A drone's flat-twin engine needs a pipe from each exhaust port to one silencer under the belly. Left and right should be the same part.

From the port's centre, in mm:
- the pipe starts square to the port, 62° below level and forward, in a flange bored 20.2;
- it ends level and forward, 360 ahead and 239 down in the port's middle plane, which leans 12° inward, so the two ends lie side by side;
- the silencer's coupler grips the last 18 of a 20 pipe;
- the belly's heat shield lies above. Its underside passes 154 ahead and 170 below the port, then 214 ahead and 199 below, measured upright;
- a temperature probe, 5 across, enters from the underside.

Gas reaches about 500 °C, and the engine shakes. 120 a year.

Keeping the whole pipe in one plane makes it symmetrical about that plane, so one part serves both sides. The lean comes from the port, not from a second bend.

I bend 20 × 1 mm stainless 304 tube once, through 62° at a radius of 330 mm, between straight ends of 72 and 35 mm. The long curve follows the shield and stays about 4 mm below it. At 16 times the tube's diameter the bend also keeps the thin wall round.

The front straight is longer than the coupler's 18 mm grip, so the clamp sits on a true cylinder.

A 5.2 mm hole for the probe is drilled on the underside, where the curve slopes at 48°. That is about 150 mm along the pipe from the port, and reachable from below. Flange and probe are welded on, then the pipe is blackened.

The model, in build123d:

```python
"""Exhaust header."""

from build123d import *

FIT = 0.2
HEADER_D, HEADER_WALL, HEADER_R, HEADER_SLOPE = 20, 1, 330, 62  # each pipe sweeps down and forward in one flat curve
HEADER_RUNS = (72, 35)
THERMO_SLOPE = 48
THERMO_D = 5
HIGH = (Align.CENTER, Align.CENTER, Align.MAX)
CUT = Mode.SUBTRACT


def holes(d, places, depth, above=0.0):
    """Holes along -z of each place, starting that far above it."""
    with Locations(*[place * Pos(0, 0, above) for place in places]):
        Cylinder(d / 2, depth + above, align=HIGH, mode=CUT)


def header_place(slope):
    """On a header's curve, where it has that slope: x along the pipe, z toward its underside. The pipe starts at the origin."""
    centre = Rot(0, HEADER_SLOPE, 0) * Pos(HEADER_RUNS[0], 0, HEADER_R)
    return centre * Rot(0, slope - HEADER_SLOPE, 0) * Pos(0, 0, -HEADER_R) * Rot(180, 0, 0)


HEADER_END = (header_place(0) * Pos(HEADER_RUNS[1], 0, 0)).position
THERMO = header_place(THERMO_SLOPE) * Pos(0, 0, HEADER_D / 2)

with BuildPart() as part:
    with BuildLine() as path:
        Line((0, 0, 0), header_place(HEADER_SLOPE).position)
        ThreePointArc(*[header_place(slope).position for slope in (HEADER_SLOPE, HEADER_SLOPE / 2, 0)])
        Line(header_place(0).position, HEADER_END)
    with BuildSketch(Plane(Rot(0, HEADER_SLOPE + 90, 0))):
        Circle(HEADER_D / 2)
        Circle(HEADER_D / 2 - HEADER_WALL, mode=CUT)
    sweep(path=path.line)
    holes(THERMO_D + FIT, [THERMO], 3, 1)

result = part.part
```
